At the output of a gearbox, something must clamp the bearings' inner rings on the shaft and preload them, in very little length. Heights start at the front bearing's outer face.

- Shaft: M35 x 1.5 thread up to 7.5; it steps down to 25 mm in front, and the customer's hub may begin at 8.5.
- Bearing: 35 mm bore, 62 mm outside. Only its inner ring may be touched.
- Shaft seal 50 x 68 x 7, in the housing from 0.5 to 7.5. Its lip runs at about 2, and it is pushed in from the front after the bearings are clamped.
- Tightening is from the front, inside a 68 mm bore.
- 600 rpm, 1,200 at most; 1,400 N along the shaft.
- Dust and coolant splash outside, grease inside.

Clamping and sealing want the same 7.5 mm of shaft, so one part does both: a nut whose outside is the seal's track.

The track is 50 mm across and plunge ground on a threaded arbor, so it runs true with the thread. At the front it tapers to 46.4 mm over 3.2 mm, about 30 degrees, and the seal's lip slides on without folding. No bearing ever passes over this surface.

The clamping face is only 44 mm across and stands 0.3 mm proud, so the nut touches nothing but the inner ring. It is cut in one chucking with the thread, to be square to it.

A hook spanner would mark the track, and there is no room for one. Four holes in the front face, 3 mm wide and 3.5 deep on a 41 mm circle, take a face spanner instead.

Heat-treated 42CrMo4 tube suits the thread, and little is bored away. At about 30 HRC it is too soft for the lip, which wants 45 HRC, and 55 where dust reaches it. The track must therefore be induction hardened to 55 HRC, about 1 mm deep, before thread and clamping face are cut and the track is ground. Thread locker secures the nut and seals its thread.

The part in build123d (millimetres):

```python
"""Output nut."""

import math
from build123d import *

EDGE = 0.5
MOUTH = 0.3
DRILL_POINT = 140
BEARING_BORE = 35
BEARING_W = 14
OUTPUT_SEAL = (50, 68, 7)
LOCKNUT_FACE_D = 44
X_MOUNT = 138.5
PEG_HOLES, PEG_D, PEG_DEPTH, PEG_MOUTH = 4, 3, 3.5, 0.1  # for the face spanner
X_CAGE = 71
CAGE_L = 33.5
PILOT_L = 4
X_OUTPUT_BEARING = X_CAGE + CAGE_L + 0.5
X_RIB, OUTPUT_SPAN = X_OUTPUT_BEARING + BEARING_W, 2  # a rib of the front housing stands between the outer rings
X_OUTPUT_NUT = X_RIB + OUTPUT_SPAN + BEARING_W
OUTPUT_NUT_T, OUTPUT_NUT_CIRCLE = X_MOUNT + PILOT_L - X_OUTPUT_NUT, 41  # the nut preloads the pair, and the seal runs on it
SEAL_LEAD_D, SEAL_LEAD_L = 46.4, 3.2  # the 30 degree lead-in of DIN 3760 for a 50 track


def polar(radius, angle):
    return radius * math.cos(math.radians(angle)), radius * math.sin(math.radians(angle))


def ring_of(circle, count, first=0):
    return [polar(circle / 2, first + 360 / count * k) for k in range(count)]


def point_of(d):
    """The length of a drill's point."""
    return d / 2 / math.tan(math.radians(DRILL_POINT / 2))


def chamfered(rows, side):
    """An outline as (radius, z) with its chamfers cut. side is 1 for an outside and -1 for a bore."""
    corners = [Vector(row[0] / 2, row[1]) for row in rows]
    corners = [corners[0] - Vector(side, 0), *corners, corners[-1] - Vector(side, 0)]
    points = []
    for row, before, corner, after in zip(rows, corners, corners[1:], corners[2:]):
        cut = [corner + (other - corner).normalized() * row[2] for other in (before, after)] if len(row) > 2 else [corner]
        points += [(p.X, p.Y) for p in cut]
    return points


def half_section(outside, bore=None):
    """The sketch that is revolved about z."""
    inside = chamfered(bore, -1) if bore else [(0, outside[0][1]), (0, outside[-1][1])]
    with BuildSketch(Plane.XZ) as section:
        Polygon(*chamfered(outside, 1), *inside[::-1], align=None)
    return section.sketch


def plain(d, length, edge=EDGE):
    return [(d, 0, edge), (d, length, edge)]


def drilled(d, depth, mouth=MOUTH):
    with BuildPart() as tool:
        revolve(half_section([(d, -depth), (d, -mouth), (d + 2 * mouth, 0)], [(0, -depth - point_of(d)), (0, 0)]), Axis.Z)
    return tool.part


def on_top(z, points):
    return Locations(*[Pos(x, y, z) for x, y in points])


OUTPUT_NUT_OUTSIDE = [(LOCKNUT_FACE_D, 0), (LOCKNUT_FACE_D, MOUTH), (OUTPUT_SEAL[0], MOUTH), (OUTPUT_SEAL[0], OUTPUT_NUT_T - SEAL_LEAD_L), (SEAL_LEAD_D, OUTPUT_NUT_T)]
OUTPUT_NUT_BORE, OUTPUT_NUT_PEGS = plain(BEARING_BORE, OUTPUT_NUT_T, MOUTH), ring_of(OUTPUT_NUT_CIRCLE, PEG_HOLES)

with BuildPart() as nut:
    revolve(half_section(OUTPUT_NUT_OUTSIDE, OUTPUT_NUT_BORE), Axis.Z)
    with on_top(OUTPUT_NUT_T, OUTPUT_NUT_PEGS):
        add(drilled(PEG_D, PEG_DEPTH, PEG_MOUTH), mode=Mode.SUBTRACT)

result = nut.part
```
